The upright of a sampling robot's vertical axis; 200 a year. Datum, seen from the front: middle of the arm's end face, on which the upright lies; Z from the arm's underside.

- Arm: M4 threads at (±22, 41.5) and (0, 29).
- Rail at X -12, Z -100 to 266, M3 screws every 40 mm from Z -87.
- Belt axis X 6.5: idler on an M5 screw at Z -108; motor at Z 297, four M3 screws on a 31 mm square, to shift 1.2 mm either way.
- M3 threads: stops (-12, -104) and (-12, 270), sensor (6.5, 268), cord (-19.8, 300).
- Leads pass at (19.2, 33.2), through a 14 x 6.35 mm opening.
- A slide 52 mm wide runs from 22 mm ahead of the arm face.
- A 1.2 mm U-shaped cover, 62 mm wide outside, closes the front flush; M3 screws 18 mm ahead, at Z -90, 100 and 290.
- Needle thrust: 32 N, 52 mm ahead.

The thrust bends the upright with 32 x 52 = 1,700 N mm when the slide is low. A bare plate 62 by 5 mm has a second moment of only 650 mm⁴. Two side walls reaching 24 mm forward raise it to about 14,600 mm⁴, some 22 times, and leave 1.2 mm beside the slide.

The walls also carry the cover. From 12 mm forward they step in by its thickness, so its sides lie flush and the screws find a 2.6 mm wall to hold in.

This section is constant over the whole 441 mm, so it is extruded in 6063 and sawn. Milling it from solid would turn most of the block into chips.

The 5 mm back takes the M3 and M5 threads directly. The arm's screws are countersunk, since the slide's parts pass over them. The motor's holes are 5.4 mm, which gives its screws the 1.2 mm of shift. Powder coating finishes it, with the threads plugged and the rail's seat masked.

The part in OpenSCAD (millimetres):

```openscad
// Tower spine. The brief's datum, the middle of the arm's end face at its underside, lies here at (0, -4, 100); the front looks toward -Y.

$fn = 96;
eps = 0.01;

function about(middle, width) = [middle - width / 2, middle + width / 2];
function grid(us, vs) = [for (u = us, v = vs) [u, v]];
function row(first, step, count) = [for (k = [0 : count - 1]) first + k * step];

SKIN = 1.21;
CLEARANCE = 4.5;  // M4
LEAD_SLOT = [14, 6.35];
MOTOR_HOLES = about(0, 31);
BUFFER_D = 8;
MGN9_PITCH = 20;
MGN9_BLOCK_L = 29;
ARM_PORTS = [[-22, 141.5], [22, 141.5], [0, 129]];
Z_TRAVEL = 300;
TOWER_W = 62;
TOWER_Y = [-68, -4];
TOWER_Z = [-20, 421];
SPINE_FACE = -9;
SPINE_INSIDE = 27.2;
SPINE_SEAM = -16;
SPINE_EDGE = -28;
SPINE_CABLE_HOLE = [19.2, 133.2];
Z_TENSION = 1.2;  // the Z motor shifts so far each way to set its belt
Z_RAIL_X = -12;
Z_BLOCKS = about(333, 37);
Z_BELT_X = 6.5;
Z_IDLER = -8;
Z_MOTOR = 397;
Z_SWEEP = [Z_BLOCKS[0] - MGN9_BLOCK_L / 2 - Z_TRAVEL, Z_BLOCKS[1] + MGN9_BLOCK_L / 2];
Z_SADDLE_Z = [302, 364];
REEL_ANCHOR = [-19.8, 400];

rail_count = floor((Z_SWEEP[1] - Z_SWEEP[0] - 12) / MGN9_PITCH) + 1;
rail_start = (Z_SWEEP[0] + Z_SWEEP[1] - (rail_count - 1) * MGN9_PITCH) / 2;

// Hole centres (x, z) in the face, and (y, z) in the sides
Z_BUFFERS = grid([Z_RAIL_X], [Z_SWEEP[0] - BUFFER_D / 2, Z_SWEEP[1] + BUFFER_D / 2]);
SENSOR_SCREW = [Z_BELT_X, Z_SADDLE_Z[1] - 3 + 7];
IDLER_SCREW = [Z_BELT_X, Z_IDLER];
Z_RAIL_SCREWS = grid([Z_RAIL_X], row(rail_start, 2 * MGN9_PITCH, ceil(rail_count / 2)));
Z_MOTOR_SCREWS = [for (u = MOTOR_HOLES, v = MOTOR_HOLES) [Z_BELT_X + u, Z_MOTOR + v]];
TOWER_SCREWS = grid([-22], row(10, 190, 3));

function arc(x, y, r, start, end, steps = 24) =
    [for (k = [0 : steps]) let (a = start + (end - start) * k / steps) [x + r * cos(a), y + r * sin(a)]];

// An outline from its right half
function mirrored(half) =
    concat(half, [for (k = [len(half) - 1 : -1 : 0]) [-half[k][0], half[k][1]]]);

module spine_section() {
    half = TOWER_W / 2;
    polygon(mirrored(concat(
        arc(SPINE_INSIDE - 0.5, SPINE_FACE - 0.5, 0.5, 90, 0),
        arc(SPINE_INSIDE + 0.5, SPINE_EDGE + 0.5, 0.5, 180, 270),
        arc(half - SKIN - 0.5, SPINE_EDGE + 0.5, 0.5, 270, 360),
        [[half - SKIN, SPINE_SEAM]],
        arc(half - 0.4, SPINE_SEAM + 0.4, 0.4, 270, 360),
        arc(half - 2, TOWER_Y[1] - 2, 2, 0, 90)
    )));
}

// Places children on the spine's face, with their z into the plate
module on_face(centres) {
    for (c = centres)
        translate([c[0], SPINE_FACE, c[1]])
            rotate([-90, 0, 0])
                children();
}

module bore(d) {
    translate([0, 0, -eps])
        cylinder(d = d, h = TOWER_Y[1] - SPINE_FACE + 2 * eps);
}

module slot(size) {
    hull()
        for (x = about(0, size[0] - size[1]))
            translate([x, 0, 0])
                bore(size[1]);
}

module countersunk(d) {
    r = CLEARANCE / 2;
    head = 1.12 * d + 0.05;
    bore(CLEARANCE);
    translate([0, 0, -eps])
        cylinder(r1 = head + eps, r2 = r, h = head - r + eps);
}

difference() {
    translate([0, 0, TOWER_Z[0]])
        linear_extrude(TOWER_Z[1] - TOWER_Z[0])
            spine_section();

    on_face(concat(Z_RAIL_SCREWS, [SENSOR_SCREW, REEL_ANCHOR], Z_BUFFERS)) bore(3);
    on_face([IDLER_SCREW]) bore(5);

    for (side = [-1, 1], c = TOWER_SCREWS)
        translate([side * (TOWER_W / 2 - 4), c[0], c[1]])
            rotate([0, 90, 0])
                cylinder(d = 3, h = 8, center = true);

    on_face([SPINE_CABLE_HOLE]) slot(LEAD_SLOT);
    on_face(ARM_PORTS) countersunk(4);
    on_face(Z_MOTOR_SCREWS) bore(3 + 2 * Z_TENSION);
}
```
